Needed at 60,000 a year, this endless band drives one side of a pool robot at 0.25 m/s, both ways, in chlorinated water. In side view, from mid-length and the floor, it loops round toothed wheels at (±172, 46) and over a toothed pulley at (0, 137), all with 18 grooves 3.3 mm deep on a 31 mm pitch radius; two smooth wheels of radius 26 at (±66, 128) press on its outside, and on one side of the robot its lower run also turns a nine-groove gear. Wheel flanges leave 22.8 mm for its width, a fixed shoe slides under the outer face along the inner 4.2 mm, an arch of 38 mm radius covers it on the pulley, and the pulley gives 3 N m, or 6 N m in a jam, with no tensioner anywhere.

With no tensioner, the band itself must be the spring. It is moulded in TPU of 95 Shore A, about 1% shorter than its path, and stretched on over the flanges. A web 3 mm thick and 22 mm wide then pulls with about 35 N. The drive adds 3 / 0.031 = 97 N, so the web carries about 2 MPa, and at most 3.5 MPa in a jam.

Ninety inner teeth, 3 mm high, fit the grooves with 0.3 mm to spare below. Every second one is backed by an outer lug 4.5 mm high, so there are 45 lugs about 21.4 mm apart. They grip steps and coves, and the smooth wheels roll on their tips. On the pulley the tips reach 37 mm radius, 1 mm inside the arch, so a slack band can't lift its teeth clear. The lugs stop 5.5 mm from the inner edge, which leaves a smooth path for the shoe.

The part in CadQuery (millimetres):

```python
"""Track. Polyurethane, 95 Shore A, 1.0% shorter than its way round the wheels, which tensions it to 35 N; moulded in its running shape instead of round. x runs from the robot's mid-length, y up from the floor, z out from the robot's middle plane"""

import math
import cadquery as cq

ROLLER_X, ROLLER_Z = 172, 46
PULLEY_Z = 137
GUIDE_X, GUIDE_Z, GUIDE_R = 66, 128, 26
WHEEL_PITCH_R = 31
TRACK_IN, TRACK_OUT = 166, 188
TRACK_WEB, TRACK_TOOTH, TRACK_LUG, TRACK_LUGS = 3, 3, 4.5, 45
TRACK_LAND, TRACK_SHORT = 5.5, 1.2  # smooth inner edge for the shoe, and how far the free track falls short at each wheel


def polar(r, angle, about=(0, 0)):
    return (about[0] + r * math.cos(math.radians(angle)), about[1] + r * math.sin(math.radians(angle)))


def both_sides(half):
    """The corners of a right half, bottom to top, with their mirror images: a closed anticlockwise outline."""
    return [*half, *[(-x, y) for x, y in reversed(half)], half[0]]


GUIDES = [(-GUIDE_X, GUIDE_Z), (GUIDE_X, GUIDE_Z)]
ROLLERS = [(-ROLLER_X, ROLLER_Z), (ROLLER_X, ROLLER_Z)]
PULLEY = [(0, PULLEY_Z)]


def track_path(grow=0.0):
    """The free track's pitch line, anticlockwise from the middle of its lower run, or a line so far outside it."""
    round_guide = -(GUIDE_R + TRACK_LUG + TRACK_WEB / 2)
    bends = ((ROLLERS[1], WHEEL_PITCH_R, 180), (GUIDES[1], round_guide, 35), (PULLEY[0], WHEEL_PITCH_R, 270), (GUIDES[0], round_guide, 145), (ROLLERS[0], WHEEL_PITCH_R, 0))
    wheels = [(polar(TRACK_SHORT, pull, centre), r + grow) for centre, r, pull in bends]
    start, half = cq.Vector(0, ROLLER_Z - WHEEL_PITCH_R - grow), cq.Vector(ROLLER_X - TRACK_SHORT, 0)
    runs = [(start, start + half)]
    for (a, ra), (b, rb) in zip(wheels, wheels[1:]):
        out = math.degrees(math.atan2(b[1] - a[1], b[0] - a[0]) - math.acos((ra - rb) / math.dist(a, b)))
        runs.append((cq.Vector(*polar(ra, out, a)), cq.Vector(*polar(rb, out, b))))
    runs.append((start - half, start))
    edges = []
    for (a, b), following in zip(runs, runs[1:] + [None]):
        edges.append(cq.Edge.makeLine(a, b))
        if following:
            edges.append(cq.Edge.makeTangentArc(b, b - a, following[0]))
    return edges


def track_teeth():
    """Where each inner tooth stands, and which way the track runs there; a lug backs every second one."""
    edges, teeth = track_path(), []
    pitch = sum(e.Length() for e in edges) / (2 * TRACK_LUGS)
    for k in range(2 * TRACK_LUGS):
        along = (k + 0.5) * pitch
        for edge in edges:
            if along <= edge.Length():
                way = edge.tangentAt(along / edge.Length())
                teeth.append((edge.positionAt(along / edge.Length()), math.degrees(math.atan2(way.y, way.x))))
                break
            along -= edge.Length()
    return teeth


web = TRACK_WEB / 2
belt = (
    cq.Sketch()
    .face(cq.Wire.assembleEdges(track_path(web)))
    .face(cq.Wire.assembleEdges(track_path(-web)), mode="s")
)
tooth = (
    cq.Sketch()
    .polygon(both_sides([(2.5, 0), (2.5, web), (1.4, web + TRACK_TOOTH)]))
    .vertices(">Y")
    .fillet(0.6)
    .reset()
)
lug = (
    cq.Sketch()
    .polygon(both_sides([(3.2, -web - TRACK_LUG), (3.9, -web), (3.9, 0)]))
    .vertices("<Y")
    .fillet(0.6)
    .reset()
)
places = [cq.Location(p, cq.Vector(0, 0, 1), angle) for p, angle in track_teeth()]

inner = cq.Workplane("XY", origin=(0, 0, TRACK_IN))
teeth = inner.placeSketch(*[tooth.moved(place) for place in places]).extrude(TRACK_OUT - TRACK_IN, combine=False)
lugs = (
    cq.Workplane("XY", origin=(0, 0, TRACK_IN + TRACK_LAND))
    .placeSketch(*[lug.moved(place) for place in places[::2]])
    .extrude(TRACK_OUT - TRACK_IN - TRACK_LAND, combine=False)
)
track = inner.placeSketch(belt).extrude(TRACK_OUT - TRACK_IN, combine=False).union(teeth).union(lugs)

result = track
```
